- Two of these, 400 mm apart, hold a linear slide on a machine bed.
- Slide base: flat underside, 120 mm wide, with two lengthwise slots 20 mm to each side of the middle. They take M5 slot nuts.
- Machine bed: flat, with M6 threads. The screws must go in from above with the slide in place.
- Room: 185 mm across the slide. The slide's moving parts stay within its 120 mm width.
- Weight to carry: about 73 kg with payload, shared by the two.
- Worst case, a payload run into its end stop: 3.4 kN along the slide, acting 141 mm above the bed. Each foot then sees 1.7 kN along the slide and 3,400 × 141 / 400 = 1.2 kN up or down.
- 1,200 a year; dry indoor air.

The bed screws must be reached from above, so they have to stand outside the 120 mm base. That makes the foot a cross bar, 168 x 70 mm, milled from 6061-T6 and clear anodised.

- A recess 122 mm wide and 8 deep takes the base with 1 mm to spare each side. The raised ends give the M6 heads depth without lifting the slide.
- Four M6 holes lie 154 mm apart across the slide and 50 along it. Their heads are sunk 8 mm, below the top.
- The web under the base is 10 mm thick. Four M5 screws come up through it into the slot nuts, with heads sunk 5.5 mm so that the foot lies flat on the bed.
- The M5 pairs are 40 mm apart along the slide, which resists the foot twisting on the base.

CAD program (CadQuery, mm):

```python
"""Foot. x runs along the slide and y across it, from the foot's middle.

Heights are measured from the recess floor, where the slide's base stands; the bed is at z = -10."""

import cadquery as cq

CLEAR = {3: 3.4, 4: 4.5, 5: 5.5, 6: 6.6}
COUNTERBORE = {3: 6, 4: 8, 5: 9.5, 6: 11}
MOUTH = 0.3  # chamfer at small holes
FOOT_SLOT_Y = 20
FOOT_L, FOOT_W, FOOT_R = 70, 168, 3
FOOT_WEB, FOOT_RECESS, RECESS_W = 10, 8, 122
FLOOR_HOLES = [(a * 25, b * 77) for a in (-1, 1) for b in (-1, 1)]  # for M6 cap screws
FLOOR_SINK = 8
FOOT_SCREWS = [(x, s * FOOT_SLOT_Y) for x in (-20, 20) for s in (-1, 1)]  # M5
FOOT_SINK = 5.5

recess = cq.Workplane("XY").box(FOOT_L, RECESS_W, FOOT_RECESS, centered=(True, True, False))

foot = (
    cq.Workplane("XY", origin=(0, 0, -FOOT_WEB))
    .box(FOOT_L, FOOT_W, FOOT_WEB + FOOT_RECESS, centered=(True, True, False))
    .edges("|Z")
    .fillet(FOOT_R)
    .cut(recess)
)

foot = (
    foot.faces(">Z")
    .workplane(origin=(0, 0, 0))
    .pushPoints(FLOOR_HOLES)
    .cboreHole(CLEAR[6], COUNTERBORE[6], FLOOR_SINK)
    .faces(">Z")
    .edges(cq.selectors.RadiusNthSelector(-1))
    .chamfer(MOUTH)
)

foot = (
    foot.faces("<Z")
    .workplane(origin=(0, 0, 0))
    .pushPoints(FOOT_SCREWS)
    .cboreHole(CLEAR[5], COUNTERBORE[5], FOOT_SINK)
)

result = foot
```
